Cleaners of the air shower lift out a grille and a prefilter every month, without tools. That leaves an opening 111 mm high through which a hand can reach the fan. The fan's inlet therefore needs a guard of its own that keeps fingers off the wheel, to ISO 13857.

The guard seats on the flat flange of the inlet ring, which is our datum. The flange is 236 mm in diameter, and its face is flat outward from a diameter of 194 mm. Inside that the ring curves in toward the wheel, whose front disc turns 28.2 mm behind the datum at 2800 rpm. Three M4 studs on a circle of 222 mm pass through the flange, with about 8 mm of stud free above it.

The fan draws in 585 m3/h, and we allow the guard a loss of 15 Pa. Make 600 a year.

ISO 13857 asks for 20 mm of distance behind slots up to 8 mm wide. The wheel is 28.2 mm away, so a flat disc with 8 mm slots is safe, and no deep basket is needed.

Nine ring-shaped slots, with rings 2 mm wide between them, keep three quarters of the inlet open. Six spokes of 3 mm tie the rings together. The slots open 23,100 mm2, so the air passes at 0.1625 m3/s / 0.0231 m2 = 7 m/s. The loss of 15 Pa is an estimate still to be tested.

The outermost slot ends at 196 mm diameter, about where the ring's flange becomes flat, so the whole curved mouth stays open. Outside it a plain rim 20 mm wide lies on the flange, with three 4.5 mm holes for the studs.

The disc is laser cut from 1.52 mm stainless 304, which needs no coating in the air stream. It has no bends.

The model, in CadQuery:

```python
"""Inlet guard."""

import math
import cadquery as cq

STOUT = 1.52
CLEAR = {2.5: 2.9, 3: 3.4, 4: 4.5, 5: 5.5, 6: 6.6}
INLET_HOLE = 208
INLET_D = 236
INLET_STUD_R = 111
GUARD_SLOT, GUARD_RINGS, GUARD_SPOKES, GUARD_SPOKE_W = 8, range(14, 95, 10), 6, 3  # ISO 13857: slots of 8 stand 20 or more from the wheel


def on_circle(radius, count, start=0):
    return [(radius * math.cos(a), radius * math.sin(a)) for a in (math.radians(start + 360 * k / count) for k in range(count))]


INLET_STUDS = on_circle(INLET_STUD_R, 3)

spoke = cq.Workplane("XY").box(INLET_HOLE / 2, GUARD_SPOKE_W, STOUT, centered=(False, True, False))
spokes = spoke
for k in range(1, GUARD_SPOKES):
    spokes = spokes.union(spoke.rotate((0, 0, 0), (0, 0, 1), 360 * k / GUARD_SPOKES))

guard = cq.Workplane("XY").circle(INLET_D / 2).extrude(STOUT)
for r in GUARD_RINGS:
    slots = (
        cq.Workplane("XY")
        .circle(r + GUARD_SLOT / 2)
        .circle(r - GUARD_SLOT / 2)
        .extrude(STOUT)
        .cut(spokes)
    )
    guard = guard.cut(slots)

guard = (
    guard.faces(">Z")
    .workplane(origin=(0, 0, 0))
    .pushPoints(INLET_STUDS)
    .hole(CLEAR[4])
)

result = guard
```
